The lead of an RC servo leaves the case through its end wall, and a tug on it must not reach the solder joints inside. Datum: the outer face of the wall on the lead's axis.

- Lead: flat ribbon of three wires, each 1.2 mm across, side by side.
- Opening: 6.0 mm wide and 2.6 mm high, shared between two case parts that close on each other from above and below. The wall is 1.0 to 1.1 mm thick.
- Room behind the wall: 8.2 mm wide, 1.1 mm deep; the case's floor lies 1.6 mm below the axis.
- Outside, the piece must stay within 5 mm of the wall and 2 mm of the axis in height, so that the servo can be tilted into its tray.
- Grease inside, dust outside, no sealing against water.
- Slipped onto the lead by hand before soldering; 100,000 a year.

The two case parts can do the clamping, so this is a plain NBR moulding with no fastener; NBR stands the grease. It is compression moulded round a flat core that leaves the ribbon's slot, 3.6 x 1.2 mm.

The neck is 6.4 x 3.0 mm and the opening 6.0 x 2.6 mm. Closing the case takes 0.4 mm out of the 1.8 mm of rubber above and below the wires, a squeeze of 22%, and that grips the ribbon.

The grip is weak, though. NBR with a modulus of about 4 MPa, squeezed by 22%, presses with 0.9 MPa on the ribbon's girth of 8.6 mm along 1.1 mm of wall. That is 8 N in all, and at a friction of 0.5 it holds some 4 N. With that alone, a tug of 20 N by hand would slide the ribbon and reach the solder joints. So a drop of cyanoacrylate, put on the ribbon as the grommet is slid to its place, bonds it along all 6.2 mm of the slot, with a little slack left inside the case: those 53 mm² carry 20 N at 0.4 MPa. A pull of 20 N on the first pieces must still show that the flanges stay in the opening.

Flanges 8 mm wide and 1 mm thick on both sides of the 1.2 mm neck stop it from pulling through. They are no higher than the neck, 1.5 mm from the axis, which keeps the outside low. A slightly tapered boot, 3 mm long, spreads the bend of the wires where they leave; the whole ends 4 mm from the wall.

The model, in FreeCAD:

```python
"""Grommet. Its origin lies on the outer face of the case wall."""

import math

import FreeCAD as App
import Part
from FreeCAD import Vector

WALL = 1.0
LIP_PLAY = 0.1  # the wall is up to this much thicker in the lower case part; the neck allows for twice that
WIRE_D = 1.2
NECK_W, NECK_H = 6.4, 3.0  # closing the case squeezes the rubber by 22%, so that it grips the ribbon
FLANGE_W, FLANGE_T = 8.0, 1.0
BOOT_L, BOOT_W, BOOT_H = 3.0, 6.0, 2.8


def rounded_rectangle(width, height, radius, y):
    """A wire across the y axis, centred on it."""
    x, z = width / 2, height / 2
    cx, cz = x - radius, z - radius
    d = radius * math.sqrt(0.5)
    edges = [
        Part.LineSegment(Vector(-cx, y, -z), Vector(cx, y, -z)),
        Part.Arc(Vector(cx, y, -z), Vector(cx + d, y, -cz - d), Vector(x, y, -cz)),
        Part.LineSegment(Vector(x, y, -cz), Vector(x, y, cz)),
        Part.Arc(Vector(x, y, cz), Vector(cx + d, y, cz + d), Vector(cx, y, z)),
        Part.LineSegment(Vector(cx, y, z), Vector(-cx, y, z)),
        Part.Arc(Vector(-cx, y, z), Vector(-cx - d, y, cz + d), Vector(-x, y, cz)),
        Part.LineSegment(Vector(-x, y, cz), Vector(-x, y, -cz)),
        Part.Arc(Vector(-x, y, -cz), Vector(-cx - d, y, -cz - d), Vector(-cx, y, -z)),
    ]
    return Part.Wire([e.toShape() for e in edges])


def wire_slot(length):
    """The ribbon's way through the grommet, bonded to it along the whole length."""
    r = WIRE_D / 2
    x = 3 * WIRE_D / 2
    cx = x - r
    edges = [
        Part.LineSegment(Vector(-cx, -length, -r), Vector(cx, -length, -r)),
        Part.Arc(Vector(cx, -length, -r), Vector(x, -length, 0), Vector(cx, -length, r)),
        Part.LineSegment(Vector(cx, -length, r), Vector(-cx, -length, r)),
        Part.Arc(Vector(-cx, -length, r), Vector(-x, -length, 0), Vector(-cx, -length, -r)),
    ]
    profile = Part.Face(Part.Wire([e.toShape() for e in edges]))
    return profile.extrude(Vector(0, 2 * length, 0))


neck = WALL + 2 * LIP_PLAY
grommet = Part.Face(rounded_rectangle(NECK_W, NECK_H, 0.5, 0)).extrude(Vector(0, -neck, 0))
outer_flange = Part.Face(rounded_rectangle(FLANGE_W, NECK_H, 0.5, -neck)).extrude(Vector(0, -FLANGE_T, 0))
inner_flange = Part.Face(rounded_rectangle(FLANGE_W, NECK_H, 1, 0)).extrude(Vector(0, FLANGE_T, 0))

inset = BOOT_L * math.tan(math.radians(3))
boot = Part.makeLoft(
    [
        rounded_rectangle(BOOT_W, BOOT_H, 1.2, FLANGE_T),
        rounded_rectangle(BOOT_W - 2 * inset, BOOT_H - 2 * inset, 1.2 - inset, FLANGE_T + BOOT_L),
    ],
    True,
    True,
)

grommet = grommet.multiFuse([outer_flange, inner_flange, boot]).removeSplitter()
grommet = grommet.cut(wire_slot(FLANGE_T + BOOT_L))

result = grommet
Part.show(result)
```
